One beam across each end of a tracked seafloor crawler carries the body between two corner drives; measured from the middle plane and the ground, each drive's mounting block bears on a 22 × 44 mm face centred at (±214, 127) mm, and the drives' plates begin at ±225 mm. The body hangs on M6 bolts at ±158 mm, at heights of 118, 100 or 87 mm, and at the lowest setting its side rails, which lie between 180 and 200 mm from the middle, come down to 109 mm. If the machine lands on one track, 490 N act upward 324 mm from the middle; the beam also carries two zinc bars with holes 65 mm apart, centred at (±67.5, 91) mm, works in sea water, and is needed four times a year.

All interfaces lie in one plane, so a flat plate does the job: 5 mm 6061-T6, laser-cut and anodised, 450 mm long and 77 mm high. The inboard face is masked under the two zinc bars, 85 × 20 mm each, and stays bare there: anodising insulates, and zinc protects the beam only if it touches bare metal.

The side rails decide its shape. Two notches, 24 mm wide, go down to 107 mm and leave 2 mm round each rail at the lowest setting. Only 35 mm of height remains below them. There the corner load gives 490 N × 146 mm = 72 N m, and 72,000 / (5 × 35² / 6) = 70 MPa. The notch corners have 3 mm radii.

Three M6 holes a side set the body's height. Each block gets four M4 screws and two 4 mm dowels, 35 mm apart, which stop it from rotating under camber load. The dowel holes are drilled and reamed with the block screwed on, because two separately made pairs would not line up closely enough. A row of 22 mm holes and two slots pierce the upper half.

The part in build123d (millimetres):

```python
"""Cross beam. Notched so that the frame's side rails can come down to the lowest height."""

from build123d import *

WIDTH = 400
FRAME_Z = 140
TUBE = 20
HEIGHT_STEPS = (0, 18, 31)
HANGER_X = 158
HANGER_BOLT_Z = 118
BEAM_T = 5
BEAM_Z0 = 72
BEAM_Z1 = 149
BEAM_HOLE_D, BEAM_HOLE_PITCH, BEAM_HOLE_Z = 22, 37, 127
BEAM_SLOT, BEAM_SLOT_X, BEAM_SLOT_Z = (26, 12), 122, 122
BEAM_SPARE_SCREWS = [(-108, 110), (-90, 110)]
ANODE_X = 67.5
ANODE_Z = 91
ANODE_SCREWS = 65
BLOCK_W = 22
BLOCK_Z = 127
BLOCK_FACE_SCREWS = (11, 30)
DOWEL_D = 4
DOWELS = 35
PLATE_X = 225
CLEAR = {2.5: 2.9, 3: 3.4, 4: 4.5, 5: 5.5, 6: 6.6}
DOWN = (Align.CENTER, Align.CENTER, Align.MAX)
BOTH = (1, -1)


def pair(span):
    return (-span / 2, span / 2)


def square(span_x, span_y=None):
    return [(x, y) for x in pair(span_x) for y in pair(span_y or span_x)]


def outline(points, plane=Plane.XY):
    with BuildSketch(plane) as sketch:
        with BuildLine():
            Polyline(*points, close=True)
        make_face()
    return sketch.sketch


def drill(places, diameter, depth, plane=Plane.XY):
    """Holes that go down from the plane."""
    with Locations(plane), Locations(*places):
        Cylinder(diameter / 2, depth, align=DOWN, mode=Mode.SUBTRACT)


def level(z):
    return Plane.XY.offset(z)


def mirrored(values):
    return [s * v for v in values for s in BOTH]


BLOCK_X, BLOCK_DOWELS = PLATE_X - BLOCK_W / 2, [(0, z) for z in pair(DOWELS)]
BEAM_DOWELS = [(s * BLOCK_X, BLOCK_Z + z) for s in BOTH for _, z in BLOCK_DOWELS]

notch_z = FRAME_Z - max(HEIGHT_STEPS) - 2
rail_in, rail_out = WIDTH / 2 - TUBE - 2, WIDTH / 2 + 2
side = [(PLATE_X, BEAM_Z0), (PLATE_X, BEAM_Z1), (rail_out, BEAM_Z1), (rail_out, notch_z), (rail_in, notch_z), (rail_in, BEAM_Z1)]
with BuildPart() as part:
    with BuildSketch() as sketch:
        add(outline(side + [(-x, z) for x, z in reversed(side)]))
        fillet([v for v in sketch.vertices() if abs(v.X) < PLATE_X - 1], 3)
        with Locations((0, BEAM_HOLE_Z)), GridLocations(BEAM_HOLE_PITCH, 0, 6, 1):
            Circle(BEAM_HOLE_D / 2, mode=Mode.SUBTRACT)
        with Locations(*[(s * BEAM_SLOT_X, BEAM_SLOT_Z) for s in BOTH]):
            SlotOverall(*BEAM_SLOT, mode=Mode.SUBTRACT)
    extrude(amount=BEAM_T)
    drill([(s * HANGER_X, HANGER_BOLT_Z - step) for s in BOTH for step in HEIGHT_STEPS], CLEAR[6], BEAM_T, level(BEAM_T))
    drill([(s * (BLOCK_X + x), BLOCK_Z + z) for s in BOTH for x, z in square(*BLOCK_FACE_SCREWS)], CLEAR[4], BEAM_T, level(BEAM_T))
    drill(BEAM_SPARE_SCREWS, CLEAR[4], BEAM_T, level(BEAM_T))
    drill(BEAM_DOWELS, DOWEL_D, BEAM_T, level(BEAM_T))
    drill([(x, ANODE_Z) for x in mirrored(ANODE_X + d for d in pair(ANODE_SCREWS))], CLEAR[5], BEAM_T, level(BEAM_T))

result = part.part
```
